A bicycle's crank-bearing unit is already fixed in the frame at its right end. This part holds and clamps the left end, and a mechanic removes and refits it by hand and tool.

Distances run inwards from the left bearing's outer face:

- The bearing is 31 mm across (+0/-0.011) and 10 mm wide. It must slide in, with no more than about 0.06 mm of play. Only its outer ring, 27 mm in bore, may be touched.
- The crank axle, 16 mm across, turns with the bearing's inner ring and runs out through the middle of this part.
- A spacer tube 30.9 mm across begins at 10 mm; cover at least 1 mm of it.
- The frame shell's face lies 4 to 5 mm outside the datum, as shells vary in width. The part must clamp the bearing in all of them, and stand no more than 5 mm proud.
- Shell thread: 1.370 in x 24 TPI, right-hand, 34.8 mm major diameter; at least 7 mm engaged.
- Tool: 20 teeth, for a socket 28.8 mm across the teeth and 31.8 mm across the grooves.
- Tightening to 50 N m gives 11.7 kN of clamp.
- Wet and salty surroundings; 200,000 pieces a year.

Because shells vary in width, the part has no flange: it screws in until its inner shoulder meets the bearing. Its face then stands 1 to 2 mm out of the shell.

The shoulder has a 27.5 mm bore and touches the outer ring over about 132 mm². The clamp makes 89 MPa there, too much for a cheap moulded plastic over years, so I choose C10C steel. Cold forming makes the blank and its 5 mm deep splines together; zinc plating protects it.

After plating the bore is 31.025 to 31.050 mm, which slides over every bearing with 0.025 to 0.061 mm of play. A widened mouth leads it on, and it reaches 1.5 mm over the tube.

Ahead of the thread, a plain 33 mm band guides the part into the shell. Full thread follows for 10.5 mm, and at least 9.5 mm of it engages even in the narrowest shell. The thread is cut first; the part is then held by it for boring, so that the two run true.

The model, in FreeCAD:

```python
"""Left cup. z = 0 is its outer face, 6 mm outside the bearing's outer face, and z runs inwards."""

from math import ceil, radians, tan
import FreeCAD as App
import Part
from FreeCAD import Vector

BEARING_D = 31
BEARING_W = 10
SPAN = 41  # between the bearings
SHELL_W, SHELL_THREAD_D, SHELL_PITCH_D, PITCH, THREAD_ANGLE = 68, 34.8, 34.23, 25.4 / 24, 60
THREAD_D, THREAD_PITCH_D, THREAD_ROOT = SHELL_THREAD_D - 0.1, SHELL_PITCH_D - 0.08, 0.2  # plated, 0.05 under the basic pitch diameter
BAND_D, BAND_RAMP, EDGE = 33, 2, 0.2
MOUTH_L = 0.3  # leads the bearing and the sleeve in
LEFT_L, LEFT_THREAD_END, NOSE_D, NOSE_L = 17.5, 12.5, 32.8, 2
LEFT_PROUD = 1.5  # the left cup stands out of the shell by this much
FLANGE_T = 3.5
FLOOR_BORE = 27.5  # a cup's shoulder bears on the outer ring only
LEFT_BORE = BEARING_D + 0.05
SPLINES, SPLINE_MAJOR, SPLINE_MINOR = 20, 31.8, 28.8  # for the 20-tooth cartridge tool
SPLINE_DEPTH, SPLINE_GROOVE, SPLINE_FLANK, SPLINE_R = 5, 3, 80, 0.3
LEAD_IN_D, LEAD_IN_SLOPE = 32, 30  # the teeth are countersunk to guide the tool in
SEAT_END = SPAN / 2 + BEARING_W
CUP_FACE = (LEFT_PROUD + SHELL_W + FLANGE_T) / 2
CUP_FLOOR = CUP_FACE - SEAT_END
THREAD_DEPTH = (THREAD_D - THREAD_PITCH_D + (PITCH / 2 - THREAD_ROOT) / tan(radians(THREAD_ANGLE / 2))) / 2
LEAD_IN_DEPTH = (LEAD_IN_D - FLOOR_BORE) / 2 * tan(radians(LEAD_IN_SLOPE))
Z_AXIS = Vector(0, 0, 1)


def cup_band(thread_end, length):
    """(r, z) of a cup's plain band, from the mouth to the thread."""
    return [(BAND_D / 2 - EDGE, length), (BAND_D / 2, length - EDGE), (BAND_D / 2, thread_end + BAND_RAMP), (THREAD_D / 2, thread_end)]


def cup_bore(bore, length):
    """(r, z) of a cup's inside, from the outer face to the mouth."""
    return [(LEAD_IN_D / 2, 0), (FLOOR_BORE / 2, LEAD_IN_DEPTH), (FLOOR_BORE / 2, CUP_FLOOR), (bore / 2, CUP_FLOOR),
            (bore / 2, length - MOUTH_L), (bore / 2 + EDGE, length)]


def closed_wire(points):
    """A closed polygon through (r, z) points in the XZ plane."""
    return Part.makePolygon([Vector(r, 0, z) for r, z in [*points, points[0]]])


def tool_socket():
    """The splines by which a cup is tightened."""
    middle = (SPLINE_MINOR + SPLINE_MAJOR) / 4
    inner, outer = middle - SPLINE_GROOVE / 2, middle + SPLINE_GROOVE / 2
    base = SPLINE_GROOVE / 2
    tip = base - SPLINE_GROOVE / tan(radians(SPLINE_FLANK))
    section = Part.makePolygon([Vector(inner, -base, 0), Vector(outer, -tip, 0), Vector(outer, tip, 0),
                                Vector(inner, base, 0), Vector(inner, -base, 0)])
    groove = Part.Face(section).extrude(Vector(0, 0, SPLINE_DEPTH))
    grooves = [groove.rotated(Vector(), Z_AXIS, k * 360 / SPLINES) for k in range(SPLINES)]
    # the seam of the outer cylinder lies between two grooves
    limit = Part.makeCylinder(SPLINE_MAJOR / 2, SPLINE_DEPTH).rotated(Vector(), Z_AXIS, 180 / SPLINES)
    socket = Part.makeCylinder(SPLINE_MINOR / 2, SPLINE_DEPTH).multiFuse(grooves).common(limit).removeSplitter()
    upright = [e for e in socket.Edges if e.BoundBox.ZLength > SPLINE_DEPTH / 2]
    return socket.makeFillet(SPLINE_R, upright)


def thread_groove(start, end):
    """The turns of the shell thread's groove, from z = start to past z = end."""
    root, height = THREAD_D / 2 - THREAD_DEPTH, THREAD_DEPTH + 0.05
    mouth = THREAD_ROOT + 2 * height * tan(radians(THREAD_ANGLE / 2))
    helix = Part.Wire(Part.makeHelix(PITCH, PITCH, root))
    profile = closed_wire([(root, -THREAD_ROOT / 2), (root + height, -mouth / 2), (root + height, mouth / 2), (root, THREAD_ROOT / 2)])
    turn = helix.makePipeShell([profile], True, True)
    return [turn.translated(Vector(0, 0, start + k * PITCH)) for k in range(ceil((end - start) / PITCH))]


outline = closed_wire([*cup_bore(LEFT_BORE, LEFT_L), *cup_band(LEFT_THREAD_END, LEFT_L), (THREAD_D / 2, NOSE_L), (NOSE_D / 2, 0)])
cup = Part.Face(outline).revolve(Vector(), Z_AXIS, 360)
for turn in thread_groove(0, LEFT_THREAD_END + BAND_RAMP):
    cup = cup.cut(turn)
cup = cup.cut(tool_socket())

result = cup
Part.show(result)
```
